Two brass jaw racks slide in open channels in a gripper's frame. I need the lid that keeps them in and lets the fingers through. Datum: centre of the frame's top face, x along the jaws' travel.

The frame is 44 x 33 mm with 5 mm corners. Two M3 countersunk screws at x = ±17.5, y = 0 pass through lid and frame into posts. The racks lie 0.05 mm below the frame's top and rub on the lid when the fingers grip with 25 N.

Each finger has a foot 10.2 mm long and 5 mm wide that stands on its rack. One is centred on y = 10 and sweeps from x = 2.3 to 20.5; the other is the same, turned half round. The feet should be stopped at both ends of that travel. The fingers' undersides pass 3.3 mm above the frame, right over the screws. 120 a year, dry, no regular greasing.

The lid is also a bearing, since the racks press up against it whenever the fingers grip. Acetal runs dry on brass, so a 3 mm sheet of it does both jobs. It is laser cut to the frame's outline, then drilled and countersunk.

At 3 mm it leaves 0.3 mm under the passing fingers, so the screw heads must be sunk flush.

The slots are 18.2 x 5.5 mm. Their length equals the foot's sweep, so their ends are the stops, and no extra piece is needed. To the sides the foot has 0.25 mm of room, because the rack's channel guides it.

The weak place is the outer end of each slot, where about 1.5 mm of material is left, and only 1.3 mm at the rounded corner. With 25 N spread over its 5.5 mm span, the bending stress at that corner is about 25 x 5.5 / 12 / (3 x 1.3² / 6) = 14 MPa. Acetal bears that, but the drive shouldn't run into the stop at speed.

The model, in CadQuery:

```python
"""Gripper cover. The ends of its slots stop the fingers."""

import cadquery as cq

GRIP_POST_X = 17.5
GRIP_FRAME = (44, 33, 13)
GRIP_COVER = 3
GRIP_CORNER = 5
JAW_SCREWS, JAW_TRAVEL = [(7, 10), (12, 10)], (-2, 6)
FINGER_X = (4.3, 21)
FINGER_PAD = (10.2, 5)
CLEAR = {2: 2.4, 2.5: 2.9, 3: 3.4, 4: 4.5, 5: 5.5, 6: 6.6, 8: 9}
SUNK_HEAD = 2.24  # ISO 10642

GRIP_POSTS = [(s * GRIP_POST_X, 0) for s in (1, -1)]
GRIP_SLOT = (FINGER_PAD[0] + JAW_TRAVEL[1] - JAW_TRAVEL[0], FINGER_PAD[1] + 0.5)
GRIP_SLOTS = [(s * (FINGER_X[0] + (FINGER_PAD[0] + sum(JAW_TRAVEL)) / 2), s * JAW_SCREWS[0][1]) for s in (1, -1)]

cover = (
    cq.Workplane("XY")
    .box(*GRIP_FRAME[:2], GRIP_COVER, centered=(True, True, False))
    .edges("|Z")
    .fillet(GRIP_CORNER)
    .faces(">Z")
    .workplane(origin=(0, 0, GRIP_COVER))
    .pushPoints(GRIP_SLOTS)
    .rect(*GRIP_SLOT)
    .cutThruAll()
)

# Countersunk clearance holes, down from the top.
cover = (
    cover.faces(">Z")
    .workplane(origin=(0, 0, GRIP_COVER))
    .pushPoints(GRIP_POSTS)
    .cskHole(CLEAR[3], SUNK_HEAD * 3, 90)
)

result = cover
```
